- Removable rear cover of the sensor head on a robot's mast. Behind it a camera and its plugs must be reachable.
- Datum: the mast's top face, midway between its sides and 44 mm ahead of its back; y to the rear, z up.
- The head's front shell is 158 mm wide and 60 mm high, with 3 mm walls. It ends at a sloping plane through y = -26, z = 60 and y = 36, z = 0.
- The cover continues the shell's sides and roof, and ends level with the mast's back at y = 44.
- Each side wall of the shell has two holes for M3 screws from outside, at y = -10, z = 33 and y = -7, z = 13. The walls' inner faces are at x = ±76.
- Load: handling only. Indoors, painted white.
- 120 a year.

All four screw positions lie ahead of the parting plane, inside the other shell. The cap therefore needs tongues that reach forwards past its own edge. In a mould their sideways holes would need slides, but powder printing in nylon makes them with no tool.

The cap is a 3 mm shell that carries on the head's outline, cut 0.4 mm short of the parting plane so that paint does not make it bind. Its back rises 30 mm and then slopes to the roof, with both corners rounded at 24 mm.

Each tongue is 6 mm thick and 12 mm wide, and runs 0.3 mm inside the shell's wall. The upper pair is 40 mm long and the lower 55 mm, since the cap's wall starts further back lower down. Each takes a heat-set M3 insert in a 4 mm hole, because the cap will be opened for service. It slides on from behind.

The model, in CadQuery:

```python
"""Head cap."""

import cadquery as cq

SHUT_LINE = 0.3
MAST_FRONT = -57
MAST_REAR = 44
HEAD_X, HEAD_WALL, HEAD_EDGE_R = 79, 3, 4
HEAD_H = 60
HEAD_BACK_H, HEAD_BACK_Y, HEAD_SEAM = 30, 16, ((-26, HEAD_H), (36, 0))
HEAD_CAP_SCREWS, TONGUE_ENDS, TONGUE_W, TONGUE_T = ((-10, 33), (-7, 13)), (24, 42), 12, 6  # each goes into a tongue of the cap
INSERT_D = 4
RIGHT = (1, 0, 0)
SIDES = (1, -1)


def head_form(inset):
    """The back of the head, from the front of the mast."""
    side = (
        cq.Workplane("YZ")
        .polyline([(MAST_FRONT, 0), (MAST_REAR, 0), (MAST_REAR, HEAD_BACK_H), (HEAD_BACK_Y, HEAD_H), (MAST_FRONT, HEAD_H)])
        .close()
    )
    if inset:
        side = side.offset2D(-inset, "intersection")
    form = side.extrude(HEAD_X - inset, both=True)
    back = cq.selectors.BoxSelector((-1, 0, HEAD_BACK_H / 2), (1, MAST_REAR + 1, HEAD_H + 1))
    form = form.edges(back).fillet(24 - inset)
    if not inset:
        form = form.faces("<X or >X").edges("not (<Z or <Y)").fillet(HEAD_EDGE_R - 1)
    return form


SEAM = cq.Plane(
    origin=(0, *HEAD_SEAM[0]),
    xDir=RIGHT,
    normal=(0, HEAD_SEAM[0][1], HEAD_SEAM[1][0] - HEAD_SEAM[0][0]),
)


def make_head_cap():
    wall = HEAD_X - HEAD_WALL
    behind_seam = cq.Workplane(SEAM).workplane(offset=0.4).rect(400, 400).extrude(200)
    cap = head_form(0).cut(head_form(HEAD_WALL)).intersect(behind_seam)
    for (y, z), end in zip(HEAD_CAP_SCREWS, TONGUE_ENDS):  # tongues that reach inside the shell
        for s in SIDES:
            tongue = cq.Workplane(origin=(s * (wall - SHUT_LINE - TONGUE_T / 2), y - TONGUE_W / 2, z)).box(
                TONGUE_T, end - y + TONGUE_W / 2, TONGUE_W, centered=(True, False, True)
            )
            root = cq.Workplane(origin=(s * wall, end - TONGUE_W, z)).box(
                2, TONGUE_W, TONGUE_W, centered=(True, False, True)
            )
            cap = cap.union(tongue).union(root)
    inserts = (
        cq.Workplane("YZ")
        .pushPoints(HEAD_CAP_SCREWS)
        .circle(INSERT_D / 2)
        .extrude(wall - SHUT_LINE, both=True)
    )
    return cap.cut(inserts)


result = make_head_cap()
```
